- Locks the hand-turned wrist of a prosthetic arm; pressing it with one finger frees the wrist, and a spring returns it.
- Datum: wrist axis, x = 0 at the seam to the hand, hand toward +x, z toward the finger that presses.
- Wrist rotor: 51 teeth, tip radius 20, root radius 18.6, x −4.9 to 0.
- Wrist body: a pocket open toward the hand, floor at x −5, allows 2 mm of travel along z. Its floor has a slot 17.4 mm wide below z −17, down to x −8.2.
- Spring: 2.8 mm across, standing along z at x −3.3 from z 21.8 to 28.3.
- The hand's collar, radius 27.5, turns directly in front. Outside it, the head of the thumb's pivot plug stands back to x 5, at radius 28 to 38; near one end of the wrist's turn it comes round to the finger's side.
- Torque to hold: 3.5 N m.
- Everyday dirt; 300 a year.

The finger presses on one side, so I put the teeth on the other: a ring round the rotor carries the push across, and moving it by 2 mm lifts the teeth out. They engage by 1.3 mm, so they clear.

Seven teeth share 3.5 N m / 19.4 mm = 180 N, about 26 N each. The ring is only 2.6 mm wide and should not carry that round to the tab. Behind the teeth it therefore runs on into a key, 17 mm wide and 2.7 mm deep, which slides in the body's slot. Its flank bears 180 N on about 9 mm², or 20 MPa.

No tooth flank leans over the way out, so the outer teeth withdraw as freely as the middle one. The tab is 17 mm wide, rises to z 39.5 and leans forward over the collar. Its head ends at x 4, 1 mm short of the thumb's plug, because the lock has 0.3 mm of play toward the hand, and about 0.7 mm at the head when the finger tips it forward: 0.3 mm then stays free. A head that ended at x 4.8 would stand only 0.2 mm short, and the two could rub.

PA12, sintered lying flat: each layer then holds the whole tooth form.

The model, in build123d:

```python
"""Wrist lock. The tab and its ring: pressing the tab moves the teeth on the far side out of the rotor's."""

import math
from build123d import *

WRIST_TEETH = 51
WRIST_STEP = 360 / WRIST_TEETH
GAP = 0.3  # between printed pieces that move on each other
LEAD_IN = 0.3
WRIST_R = 27.5
WRIST_WEB = (-8.2, -5)
GEAR_R, GEAR_ROOT_R, TOOTH_TIP, TOOTH_ROOT, TOOTH_PLAY = 20, 18.6, 0.33, 0.6, 0.1  # widths as shares of the pitch
TAB_W, TAB_TOP, TAB_ROUND, TAB_X, TAB_HEAD_X = 17, 39.5, 4, (-4.7, -0.5), (0.5, 4)  # the head ends 1 short of the thumb's plug, as it can tip forward by 0.7
TAB_TRAVEL, YOKE_W, YOKE_TEETH, YOKE_PLAY = 2, 2.6, 7, 0.2
YOKE_KEY_W, YOKE_KEY_TOP = 17, -17.5  # a key behind the lock's teeth slides in a slot of the web, and leads the hand's torque into it
YOKE_KEY_X = (WRIST_WEB[0] + GAP, WRIST_WEB[1] - YOKE_PLAY)
TAB_SPRING_D = 2.8
TAB_SPRING_Z = (21.8, 28.3)
TAB_SPRING_X = -3.3
SUBTRACT, INTERSECT = Mode.SUBTRACT, Mode.INTERSECT
FAR = 120


def sin(degrees):
    return math.sin(math.radians(degrees))


def cos(degrees):
    return math.cos(math.radians(degrees))


def both(half):
    return -half, half


def slab(x, y, z, mode=Mode.ADD):
    """A box between limits."""
    add(Solid.make_box(x[1] - x[0], y[1] - y[0], z[1] - z[0], Plane(origin=(x[0], y[0], z[0]))), mode=mode)


def shaft(d, x, mode=Mode.ADD):
    """A cylinder along x, between limits."""
    add(Solid.make_cylinder(d / 2, x[1] - x[0], Plane(origin=(x[0], 0, 0), z_dir=(1, 0, 0))), mode=mode)


def across(profile, half, mode=Mode.ADD):
    """A profile of (x, z) points, extruded to both sides along y."""
    with BuildSketch(Plane.XZ.offset(half)) as sketch:
        Polygon(*profile, align=None)
    add(Solid.extrude(sketch.sketch.face(), (0, 2 * half, 0)), mode=mode)


def tooth_gap(angle, inset=0):
    """Corners (y, z) of the gap between two of the rotor's teeth, drawn in by inset."""
    tip, root = [(1 - share) * WRIST_STEP / 2 - math.degrees(inset / GEAR_R) for share in (TOOTH_TIP, TOOTH_ROOT)]
    return [(-r * sin(angle + a), r * cos(angle + a)) for a, r in ((-tip, GEAR_R), (-root, GEAR_ROOT_R + inset), (root, GEAR_ROOT_R + inset), (tip, GEAR_R))]


def yoke_outline(play=0, travel=0):
    """The lock's ring and its tab, seen along the arm."""
    with BuildSketch() as plan:
        with Locations((0, (TAB_TRAVEL - travel) / 2)):
            SlotCenterToCenter(TAB_TRAVEL + travel, 2 * (GEAR_R + GAP + YOKE_W + play), rotation=90)
        with Locations((0, TAB_TOP / 2)):
            RectangleRounded(TAB_W + 2 * play, TAB_TOP, TAB_ROUND)
    return plan.sketch


def yoke_key_outline(play=0):
    """The stretch of the lock's ring that carries its key, seen along the arm."""
    with BuildSketch() as plan:
        with Locations((0, YOKE_KEY_TOP + 2 * play)):
            Rectangle(YOKE_KEY_W + 2 * play, WRIST_R, align=(Align.CENTER, Align.MAX))
    return plan.sketch


with BuildPart() as part:
    with BuildSketch(Plane.YZ.offset(TAB_X[0])) as ring:
        add(yoke_outline())
        with Locations((0, TAB_TRAVEL / 2)):
            SlotCenterToCenter(TAB_TRAVEL, 2 * (GEAR_R + GAP), rotation=90, mode=SUBTRACT)
        for k in range(YOKE_TEETH):
            angle = 180 + (k - YOKE_TEETH // 2) * WRIST_STEP
            corners = tooth_gap(angle, TOOTH_PLAY)
            corners = [(min(max(y, corners[0][0]), corners[-1][0]), z) for y, z in corners]  # no flank leans over the way out
            Polygon(*corners, *[(y * 1.05, z * 1.05) for y, z in (corners[-1], corners[0])], align=None)
    extrude(amount=TAB_HEAD_X[1] - TAB_X[0])
    with Locations((0, 0, TAB_TRAVEL)):  # the head leans over the hand's collar
        shaft(2 * (WRIST_R + GAP), (TAB_X[1], FAR), SUBTRACT)
    across([(TAB_X[0], WRIST_R + 2.5), (TAB_HEAD_X[0] - 1.5, WRIST_R + 5.5), (TAB_HEAD_X[0] + 1, TAB_TOP + 1), (TAB_X[0], TAB_TOP + 1)], TAB_W, SUBTRACT)
    slab((TAB_X[0], TAB_SPRING_X + TAB_SPRING_D / 2 + 0.2), both(TAB_SPRING_D / 2 + 0.2), (0, TAB_SPRING_Z[1]), SUBTRACT)
    chamfer(part.faces().sort_by(Axis.X)[-1].outer_wire().edges().filter_by(lambda e: e.center().Z > WRIST_R + 3), 0.5)
    for outline, (x0, x1) in ((ring.sketch_local, (YOKE_KEY_X[1], TAB_X[0])), (yoke_outline(), YOKE_KEY_X)):  # ring and teeth run on into the key, behind the rotor
        with BuildSketch(Plane.YZ.offset(x0)):
            add(outline)
            add(yoke_key_outline(), mode=INTERSECT)
        extrude(amount=x1 - x0)
    chamfer(part.edges().group_by(Axis.X)[0], LEAD_IN)

result = part.part
```
